Guide a ground stainless piston rod, 11.95 mm in diameter, where it leaves the cylinder of a pneumatic gripper. The housing has a 17 mm bore going up 14 mm from the chamber's ceiling; above it a 15.3 mm seat, 2.6 mm high, holds an O-ring that must not drop out. The rod comes in from below and slides 13 mm at about 65 mm/s. With the jaw axis upright, the part and jaws push sideways with up to 120 N, robot acceleration included, as far as 33.5 mm above the middle of the 17 mm bore. Grease is put in at assembly, and 400 pieces a year are wanted.

A greased steel rod at low speed suits phosphor bronze, turned with outside and bore in one chucking so that they run true.

The bush fills the whole 14 mm of its bore. Its top end then forms the lower wall of the O-ring's groove and keeps the ring in. If the bush took the side load alone, its edge pressure would be 120/(12 x 14) + 6 x 120 x 33.5/(12 x 14²) = 11 MPa, which is modest for bronze.

The outside is 17.04 mm, a press fit of 0.04 mm that needs no other fastening. Pressing closes the 12 mm bore by about 0.02 mm, so some 0.03 mm of running play is left on the rod. A 0.3 mm chamfer on the top end starts the press, and one in the lower mouth of the bore leads the rod in.

CAD program (build123d, mm):

```python
"""Rod bush. The top end goes in first; the rod enters from below."""

from collections import namedtuple
from build123d import *

Bore = namedtuple("Bore", "d depth")
DOWN = (0, 0, -1)
ON_FLOOR = (Align.CENTER, Align.CENTER, Align.MIN)
HANGING = (Align.CENTER, Align.CENTER, Align.MAX)
LEAD = 0.3
ROD_D = 12
BUSH = Bore(17, 14)
BUSH_PRESS = 0.04


def hole(spots, out, d, depth, lead=0):
    """Holes that start at spots, on a face that looks toward out."""
    with Locations(*[Plane(spot, z_dir=out) for spot in spots]):
        Cylinder(d / 2, depth, align=HANGING, mode=Mode.SUBTRACT)
        if lead:
            Cone(d / 2, d / 2 + lead, lead, align=HANGING, mode=Mode.SUBTRACT)


def at_height(part, z):
    return part.edges().filter_by_position(Axis.Z, z - 0.001, z + 0.001).filter_by(Plane.XY)


with BuildPart() as bush:
    Cylinder((BUSH.d + BUSH_PRESS) / 2, BUSH.depth, align=ON_FLOOR)
    chamfer(at_height(bush, BUSH.depth), LEAD)
    hole([(0, 0, 0)], DOWN, ROD_D, BUSH.depth, lead=LEAD)

result = bush.part
```
